- Holds one end of a flexible carrying strap on a plastic lid and lets that end slide as the strap is lifted.
- 4,000 a year, two to each case.
- Datum: the lid's top surface, on the axis of the lid's hole; x points toward the strap's end.
- Lid: a 6.7 mm hole, 5 mm deep, with a 2.5 mm floor below it. The floor has a 3.3 mm hole for a 2.9 mm tapping screw, 9.5 mm long, driven from inside.
- Strap: 3 mm thick here, with a slot 7 mm wide that slides 4.25 mm. Above z = 3 it has a pocket 13 mm wide, from x = -6 to the strap's end at x = 11.
- Pull: 14 N up and 40 N toward the middle of the lid.
- Outdoors, -10 to 40 °C.

The strap pulls mainly sideways, so the shank sits 5 mm deep in the lid and the lid's wall takes that force, not the screw. The shank is 6.5 mm across, a slight clearance in the 6.7 mm hole. The head's underside is at 3.1 mm, so a 3 mm strap slides with 0.1 mm to spare.

The head spreads to 9 mm at the inner end and 12.4 mm at the outer, so it covers the 7 mm slot on both sides. At 12.4 mm in a 13 mm pocket it can't turn far, and with the strap at rest it stops short of the strap's end.

Glass-filled nylon holds a screw thread well and is stiff enough for a head 2.2 mm thick. The part is injection moulded and parted under the head. A blind 2.3 mm pilot takes 7 mm of the screw, about 4.5 mm of it full thread and the rest its point, and leaves the top closed.

CAD program (FreeCAD, mm):

```python
"""Handle anchor."""

import math

import FreeCAD as App
import Part
from FreeCAD import Vector

DRAFT = 0.6
PILOT = 2.3


def outline(corners, z, inset=0):
    """A polygon, counterclockwise; each corner, given as (x, y, r), is rounded. The inset moves all sides inward."""
    points = [Vector(x, y, z) for x, y, r in corners]
    normals = [(b - a).cross(Vector(0, 0, 1)).normalize() for a, b in zip(points, points[1:] + points[:1])]
    arcs = []
    for i, (x, y, r) in enumerate(corners):
        n1, n2 = normals[i - 1], normals[i]
        center = points[i] - (n1 + n2) * (r / (1 + n1.dot(n2)))
        middle = (n1 + n2).normalize()
        arcs.append([center + n * (r - inset) for n in (n1, middle, n2)])
    edges = []
    for arc, following in zip(arcs, arcs[1:] + arcs[:1]):
        edges.append(Part.Arc(*arc).toShape())
        edges.append(Part.LineSegment(arc[2], following[0]).toShape())
    return Part.Wire(edges)


def pad(corners, start, end, draft):
    """Extrudes an outline between two heights; it narrows by the draft toward the end."""
    inset = abs(end - start) * math.tan(math.radians(draft))
    return Part.makeLoft([outline(corners, start), outline(corners, end, inset)], True, True)


boss = Part.makeCone(6.5 / 2 - 8.1 * math.tan(math.radians(DRAFT)), 6.5 / 2, 8.1, Vector(0, 0, -5))
plate = pad([(-5, -4.5, 2.5), (10.5, -6.2, 1), (10.5, 6.2, 1), (-5, 4.5, 2.5)], 3.1, 5.3, 8)
part = boss.fuse(plate).removeSplitter()
part = part.cut(Part.makeCylinder(PILOT / 2, 8.1, Vector(0, 0, -5)))

result = part
Part.show(result)
```
